A spring brake holds a robot's lift when power fails. It hangs below the motor's belt pulley, beyond the end of the motor shaft, and this part joins the two.

From the pulley's end face, z = 0, away from the motor, in mm:
- Pulley: bore 14, free to a depth of 2; four M3 threads, 8 deep, on a 23 circle at 45°.
- Bracket plate: from z = 8 to 13, with a 16 mm hole round the axis.
- Brake hub: bore 8, from z = 15 to 25, with a keyway for a 2 x 2 x 8 key (DIN 6885). It must not wander along the axis.
- The brake's bore is 18 across and open to z = 43.

It carries 1 N m of braking torque, both ways, and runs at up to 2,400 rpm. The brake hub goes on last, from the far end. 400 a year.

The part is a stub shaft with a flange, turned from C45 and blackened.

A pilot of 13.97 x 1.5 mm centres it in the pulley's bore, short of the motor shaft. The flange is 32 across and 4 thick. With M3 cap heads on it the stack ends at z = 7, and 1 mm remains to the bracket plate; a thicker flange would soon rub.

An 11 mm neck runs through the 16 mm hole with 2.5 mm to spare all round, and ends at z = 15 as a shoulder for the brake hub. From there the shaft is 7.97 mm. The hub slides on from the end and is held between shoulder and a circlip, whose 7.6 mm groove starts at z = 25.1.

The milled keyway is 1.2 deep. At 1 N m the key carries 1 / 0.004 = 250 N, and the 6.8 mm left beside the keyway sees about 16 x 1,000 / (π x 6.8³) = 16 MPa in torsion. Stiffness and fits set the sizes, not strength.

The model, in CadQuery:

```python
"""Brake shaft."""

import cadquery as cq

FIT = 0.03  # comes off a spigot that slides into its seat
LEAD_IN = 0.5
CLEAR = {3: 3.4, 4: 4.5, 5: 5.5, 10: 11}
FRAME_60 = dict(square=60, corners=79, flange=7, pilot=50, circle=70, screw=4, shaft=14, shaft_l=30, key=5, key_top=9, end=4)
PULLEY_MID = 25
PULLEY_FACE = 11
PULLEY_FLANGE = 1.5
PLATE_T = 5
CLIP_PLAY = 0.2
LEG_H = 35
BRAKE_BORE = 8
BRAKE_HUB_L = 10
BRAKE_END = 2
STUB_FLANGE, STUB_FLANGE_T, STUB_CIRCLE, STUB_PILOT_H, STUB_NECK = 32, 4, 23, 1.5, 11
STUB_GROOVE, STUB_GROOVE_W, STUB_END = 7.6, 0.9, 2.5  # DIN 471 8 x 0.8 holds the brake's hub against the neck
STUB_KEY, STUB_KEY_L, STUB_KEY_DEPTH, STUB_KEY_Z = 2, 8, 1.2, 20  # DIN 6885 A 2 x 2 x 8
PULLEY_END = PULLEY_MID + PULLEY_FACE / 2 + PULLEY_FLANGE
STUB_HUB_Z = LEG_H + 2 * PLATE_T + BRAKE_END - PULLEY_END
STUB_CLIP_Z = STUB_HUB_Z + BRAKE_HUB_L + CLIP_PLAY / 2


def section(points):
    """A half section, as (radius, z), to revolve."""
    return cq.Workplane("XZ").polyline(points).close()


def clip_groove(d, z, width):
    points = [(d / 2, z), (d, z), (d, z + width), (d / 2, z + width)]
    return section(points).revolve(360, (0, 0, 0), (0, 1, 0))


def stub_keyway():
    return (
        cq.Workplane("YZ")
        .workplane(offset=BRAKE_BORE / 2 - STUB_KEY_DEPTH)
        .center(0, STUB_KEY_Z)
        .slot2D(STUB_KEY_L, STUB_KEY, 90)
        .extrude(STUB_KEY)
    )


pilot_r = (FRAME_60["shaft"] - FIT) / 2
flange_r = STUB_FLANGE / 2
neck_r = STUB_NECK / 2
seat_r = (BRAKE_BORE - FIT) / 2
top = STUB_CLIP_Z + STUB_END

# Every edge that stands out is chamfered.
STUB_TURNED = [
    (0, -STUB_PILOT_H),
    (pilot_r - LEAD_IN, -STUB_PILOT_H),
    (pilot_r, -STUB_PILOT_H + LEAD_IN),
    (pilot_r, 0),
    (flange_r - LEAD_IN, 0),
    (flange_r, LEAD_IN),
    (flange_r, STUB_FLANGE_T - LEAD_IN),
    (flange_r - LEAD_IN, STUB_FLANGE_T),
    (neck_r, STUB_FLANGE_T),
    (neck_r, STUB_HUB_Z - LEAD_IN),
    (neck_r - LEAD_IN, STUB_HUB_Z),
    (seat_r, STUB_HUB_Z),
    (seat_r, top - LEAD_IN),
    (seat_r - LEAD_IN, top),
    (0, top),
]

stub_holes = (
    cq.Workplane("XY")
    .polarArray(STUB_CIRCLE / 2, 45, 360, 4)
    .circle(CLEAR[3] / 2)
    .extrude(STUB_FLANGE_T)
)

shaft = (
    section(STUB_TURNED)
    .revolve(360, (0, 0, 0), (0, 1, 0))
    .cut(stub_holes)
    .cut(stub_keyway())
    .cut(clip_groove(STUB_GROOVE, STUB_CLIP_Z, STUB_GROOVE_W))
)

result = shaft
```
